This piece is the axle on which one wheel of a toy rover snaps and turns. It is pressed from behind into a leg or a carrier. Sizes in mm, x outward from the rover's middle plane:

- Seat in the carrier: a round recess 11.8 across with its floor at x 17.3, then a six-sided hole 5.12 across flats that runs out at x 19.3. The whole piece enters from the inner side.
- On four of the six a fixed post stands behind, at x 16.2.
- Wheel: bore 4.2 from x 19.4 to 24.6. Beyond it lies a recess 9.4 across, open outward.
- The wheel is pushed on by hand, must then stay on, and turns freely at up to 75 rpm without grease.
- Floor load 0.5 N, acting at x 25.6.
- 600,000 a year, so a mould without side cores is wanted.

A snap and a bearing in one piece point to acetal: it springs well and runs dry against the wheel.

The pin is 4 mm across, split by a slit about 1.8 mm wide into two arms with 0.5 mm barbs. Through a 4.2 mm bore each arm bends 0.4 mm over 5.4 mm, a strain of 3 × 0.66 × 0.4 / 5.4² = 2.7%, as the outer face of its rounded section lies 0.66 mm from the neutral axis. The barbs catch at x 24.9 and leave the wheel 0.4 mm of end play.

The load acts outside the bore, so the bore's outer end presses with 0.5 × 6.2 / 5.2 = 0.6 N. At 5.1 mm from the slit's root, on one arm's section modulus of 0.38 mm³, that is 8 MPa.

The root is 5.2 mm across and grips in the six-sided hole; an 11.4 mm disc, 1 mm thick, sets its depth. Two windows through disc and root, in line with the barbs, let blades of the mould form the barbs' undersides, so no side core is needed.

The model, in CadQuery:

```python
"""Hub disc."""

import cadquery as cq

FINE = 0.6
PLAY = 0.2  # a running fit
GAP = 0.1
LEAD = 0.3  # lead-in chamfer
WEB_IN = 17.3
SPIGOT_END, HUB_END = 19.3, 24.6  # where the carrier's six-sided hole ends; the outer end of the wheel's bore
DISC_R = 5.7
DISC_THICK = 1.0
AXLE_D = 4
AXLE_HOLE = 1.8
AXLE_ROOT = 5.2
SNAP_BARB, SNAP_WIDE, SNAP_LONG = 0.5, 2.2, 1.4
WINDOW_OUT, WINDOW_WIDE = 4.9, 2.4


def side(x):
    """Seen from the left: (y, z)."""
    return cq.Workplane("YZ", origin=(x, 0, 0))


def peg(x, d, long):
    """A round peg with a lead-in."""
    return side(x).circle(d / 2).extrude(long).faces(">X").edges().chamfer(LEAD)


DISC_BACK = WEB_IN - DISC_THICK
BARB_X, SLIT_ROOT = HUB_END + LEAD, SPIGOT_END + PLAY


def make_hub_disc():
    r, tip = AXLE_D / 2, BARB_X + SNAP_LONG

    # Axle pin, split at its end into two snap arms
    barbs = (
        cq.Workplane("XY")
        .polyline([(BARB_X, 0), (BARB_X, r + SNAP_BARB), (BARB_X + 0.3, r + SNAP_BARB), (tip, r - LEAD), (tip, 0)])
        .close()
        .revolve(360, (0, 0, 0), (1, 0, 0))
        .intersect(side(BARB_X).rect(8, SNAP_WIDE).extrude(SNAP_LONG, taper=FINE))
    )
    slit = cq.Workplane("ZY", origin=(tip, 0, 0)).rect(8, AXLE_HOLE + GAP).extrude(tip - SLIT_ROOT, taper=FINE)
    pin = peg(WEB_IN, AXLE_D, tip - 0.6 - WEB_IN).union(barbs).cut(slit)

    # Disc and root, with a window under each barb
    depth = SPIGOT_END - DISC_BACK
    windows = (
        side(DISC_BACK)
        .rect(2 * WINDOW_OUT, WINDOW_WIDE)
        .extrude(depth)
        .cut(side(DISC_BACK).circle(r).extrude(depth))
    )
    bore = side(DISC_BACK).circle(AXLE_HOLE / 2).extrude(SLIT_ROOT - DISC_BACK, taper=FINE)
    return (
        pin.union(side(DISC_BACK).circle(DISC_R).extrude(DISC_THICK))
        .union(peg(WEB_IN, AXLE_ROOT, SPIGOT_END - WEB_IN))
        .cut(windows)
        .cut(bore)
    )


result = make_hub_disc()
```
